The underside of a 1.1 kg tabletop robot needs a closing plate, 50 a year. It carries the rubber foot and keeps the body covers' lower edge from lifting. Heights are above the shelf.

- Below: a glued rubber ring, 65 outside, 55 inside, 1 thick.
- Above, at 4.5 mm: a steel disc, 66 across, with a 10 mm centre bore and M3 threads at x ±20.
- Four screw heads, 5.5 across and 2.4 high, stand under that disc at (±16, ±13) and must stay reachable.
- Round it: the covers' floor, with a 66.4 mm opening, its upper face just under 3 mm high.
- Load: 61 N, the robot and a leaning hand, passed from disc to ring.
- Nothing may stand lower than the rubber.

The load is only 61 N over a broad ring, so stiffness is no problem and sintered PA12 will do, built flat and painted with the covers.

The plate is 66 mm across and 3.5 thick, which fills the height between rubber and steel and leaves 0.2 mm to the covers' opening. Its upper 1.2 mm widens to 70 mm. That rim lies over the covers' floor and keeps it from lifting without further screws.

A 9.6 mm spigot, 3 high, centres the plate in the steel disc. Two countersunk holes take M3 screws into the disc, with their heads inside the plate. Four 6.2 mm holes go right through round the other screw heads, so those bear on steel, not nylon, and can be turned with the plate in place.

The part in build123d (millimetres):

```python
"""Base plate; z = 0 is its underside, 1 mm above the shelf."""

from build123d import *

FIT = 0.2  # all round, between the spigot and the steel disc's bore
LEAD_IN = 0.4
UP, DOWN = (Align.CENTER, Align.CENTER, Align.MIN), (Align.CENTER, Align.CENTER, Align.MAX)
CLEAR = {2: 2.3, 2.2: 2.5, 2.5: 2.7, 2.9: 3.2, 3: 3.4}  # screw: its clearance hole
COUNTERSINK_D = 6.72  # ISO 10642 M3
POST_BORE = 6.2
BASE_D = 66
BASE_RIM_D = 70
BASE_T = 3.5
BASE_RIM_T = 1.2
BALLAST_BORE = 10
BASE_SCREWS = [(-20, 0), (20, 0)]
FRAME_SCREWS = [(x, y) for x in (-16, 16) for y in (-13, 13)]

with BuildPart() as base:
    Cylinder(BASE_D / 2, BASE_T, align=UP)
    with Locations((0, 0, BASE_T)):
        Cylinder(BASE_RIM_D / 2, BASE_RIM_T, align=DOWN)  # laps over the covers' floor
        Cylinder(BALLAST_BORE / 2 - FIT, 3, align=UP)
    chamfer(base.edges().group_by(Axis.Z)[-1], LEAD_IN)
    with Locations(Plane.XY.rotated((180, 0, 0))):
        with Locations(*BASE_SCREWS):
            CounterSinkHole(CLEAR[3] / 2, COUNTERSINK_D / 2, BASE_T, 90)
        with Locations(*FRAME_SCREWS):
            Hole(POST_BORE / 2, BASE_T)  # the frame screws' heads bear on the ballast

result = base.part
```
